Two parallel beams span the top of a test robot's cage and carry a cross from which the specimen hangs. Design one beam that serves in both places.

Measured along the beam from its first bolt:

- 0 mm: it lies on a rail, square to it. M12 bolt; two 10 x 16 mm spring pins, 16 mm either side of the bolt along that rail.
- 237 and 667 mm: posts of the cross stand on top. M12 bolts; spring pins 22 mm either side, along the beam.
- 983.6 mm: it lies on a second rail at 30° to the beam, to the left for one beam and to the right for the other. M12 bolt; pins 22 mm either side, along that rail.

Each pin enters half its length. Each post brings 2.5 kN up or down, reversed 50,000 times, and any joint may see 430 N m about its bolt. Six beams a year, indoors.

The second rail takes 2.3 kN, so the beam bends most at the post nearer to it: 2.3 kN x 317 mm = 0.73 kN m. A 50 mm square S355 tube with 6 mm walls keeps 9.4 cm³ at a 13.5 mm bolt hole, which gives 78 MPa.

The pins are the other reason for 6 mm. Where they stand only 16 mm from the bolt, 430 N m puts 13.4 kN on each. That is 224 MPa of bearing pressure in this wall, but 335 MPa in a 4 mm one, close to yield.

The tube is sawn to 1,060 mm, which leaves 38 mm past each end bolt, then drilled in a jig, blasted and painted. The faces where rails, posts, washers and nuts bear stay bare, since paint would creep there and slacken the bolts. Pin holes for the posts are in the top wall and those for the rails in the bottom wall. At the slanting rail there are four, two for each hand, so either beam fits either side and one jig makes both.

CAD program (CadQuery, mm):

```python
"""Crown beam, along x and top up, with its origin in the middle of the tube.

The first bolt is at x = 492, and distances from it run toward -x.
"""

from math import cos, radians, sin, tan
import cadquery as cq

SIDES = (1, -1)
COS30 = cos(radians(30))
SIN30 = sin(radians(30))
CLEAR_M12 = 13.5

TUBE, TUBE_R = 50, 6
TUBE_WALL, HEAVY_WALL = 4, 6  # top rails and crown, which the specimen bends, have the heavy wall
RAIL_OUT = 452
CROWN_HALF = 215
CROWN_TAIL = 38
CROWN_FAR = -(RAIL_OUT - CROWN_HALF * COS30) / SIN30  # where a crown beam crosses its second rail
CROWN_L = 1060
CROWN_START = RAIL_OUT + CROWN_TAIL - CROWN_L
CROWN_PIN_D, CROWN_PIN_L, CROWN_PIN_OUT, SQUARE_PIN_OUT = 10, 16, 22, 16

CROWN_MIDDLE = CROWN_START + CROWN_L / 2
NEAR_X = RAIL_OUT - CROWN_MIDDLE
FAR_X = CROWN_FAR - CROWN_MIDDLE
HALF_XS = [s * CROWN_HALF - CROWN_MIDDLE for s in SIDES]

TOP_PINS = [(x + s * CROWN_PIN_OUT, 0) for x in HALF_XS for s in SIDES]
BOTTOM_PINS = [(NEAR_X, s * SQUARE_PIN_OUT) for s in SIDES]
BOTTOM_PINS += [
    (FAR_X + s * CROWN_PIN_OUT * COS30, t * CROWN_PIN_OUT * SIN30) for s in SIDES for t in SIDES
]  # either beam fits either rail


def corner_radius(wall):
    return TUBE_R * wall / TUBE_WALL


def bar(width, radius):
    return cq.Workplane("YZ").rect(width, width).extrude(CROWN_L / 2, both=True).edges("|X").fillet(radius)


def pin_holes(z, way, places):
    """Holes for spring pins, each with the cone that a twist drill leaves under it."""
    r, depth = CROWN_PIN_D / 2, CROWN_PIN_L / 2 + 1
    drill = (
        cq.Workplane("XZ")
        .polyline([(0, 0), (r, 0), (r, depth), (0, depth + r / tan(radians(59)))])
        .close()
        .revolve(360, (0, 0), (0, 1))
        .val()
    )
    plane = cq.Plane(origin=(0, 0, z), xDir=(1, 0, 0), normal=(0, 0, way))
    return cq.Workplane(plane).pushPoints(places).eachpoint(lambda loc: drill.moved(loc), True)


wall = HEAVY_WALL

bolt_holes = (
    cq.Workplane("XY")
    .pushPoints([(x, 0) for x in (FAR_X, *HALF_XS, NEAR_X)])
    .circle(CLEAR_M12 / 2)
    .extrude(TUBE / 2, both=True)
)

result = (
    bar(TUBE, corner_radius(wall))
    .cut(bar(TUBE - 2 * wall, corner_radius(wall) - wall))
    .cut(bolt_holes)
    .cut(pin_holes(TUBE / 2, -1, TOP_PINS))
    .cut(pin_holes(-TUBE / 2, 1, BOTTOM_PINS))
)
```
